- Job: bearing for the driven pivot of a gripper finger, one in each side wall of the aluminium palm.
- Datum is the palm's outer face. The wall is 2.7 mm thick there, with a reamed 9.00 mm hole and an open pocket behind.
- A finger link swings 0.2 mm outside the datum. A steel lever swings in the pocket, its near face 3.8 mm inside the datum.
- The steel pin is 6.97 mm in diameter, with two flats 5 mm apart along its whole length. It turns through 65°, slowly, and enters from outside one wall, then passes through to the other.
- Play on the pin should stay below 0.05 mm.
- Worst load on one bush: about 350 N, when the motor grips a wide part at its current limit.
- Coolant mist and fine chips; little chance to regrease.
- Yearly need: 2,400.

A steel pin with flats has edges that would wear a 2.7 mm aluminium wall, so the bearing is phosphor bronze. The bush is 3.5 mm long. It sits flush outside, reaches 0.8 mm past the wall and stops 0.3 mm short of the lever.

The pin bears on two arcs 5 mm wide. Over 3.2 mm of plain bore, 350 N gives about 22 MPa. With the load toward the flats only some 2 mm of projected width works, and the pressure is about 50 MPa, acceptable for slow swings.

The outside is 9.03 mm, a 0.03 mm press. That closes the bore, so I turn it to 7.03 mm and expect 7.01 mm in place, which leaves 0.04 mm of play. Turning and boring in one chucking keeps the 1 mm wall even. A 0.3 mm chamfer at the outer end leads the pin into the first wall's bush. The outside is chamfered 0.3 mm at both ends. The bush is pressed in from outside, inner end first, and a sharp 9.03 mm edge there would meet the 9.00 mm hole and shave the aluminium; chamfered, that end is 8.43 mm and enters freely. Its chamfer lies within the 0.8 mm past the wall, so it costs no grip.

The part in build123d (millimetres):

```python
"""Pivot bush, standing on its inner end at z = 0. Its outer end, at z = 3.5, is flush with the palm's outer face."""

from build123d import *

PRESS = 0.01
DRIVE_D = 7
BUSH = (9, 3.5)
BUSH_BORE = DRIVE_D + 3 * PRESS  # as turned: it closes when the bush is pressed in


def half_section(*points):
    """The section of a turned piece from (r, z) corners; a third number chamfers that corner."""
    outline = []
    for k, p in enumerate(points):
        here = Vector(p[0], 0, p[1])
        beside = [Vector(q[0], 0, q[1]) for q in (points[k - 1], points[(k + 1) % len(points)])]
        outline += [here + (q - here).normalized() * p[2] for q in beside] if len(p) > 2 else [here]
    return Face(Wire.make_polygon(outline))


with BuildPart() as bush:
    revolve(half_section((BUSH_BORE / 2, 0), (BUSH[0] / 2 + 1.5 * PRESS, 0, 0.3), (BUSH[0] / 2 + 1.5 * PRESS, BUSH[1], 0.3), (BUSH_BORE / 2, BUSH[1], 0.3)), Axis.Z)  # the inner end goes into the wall first

result = bush.part
```
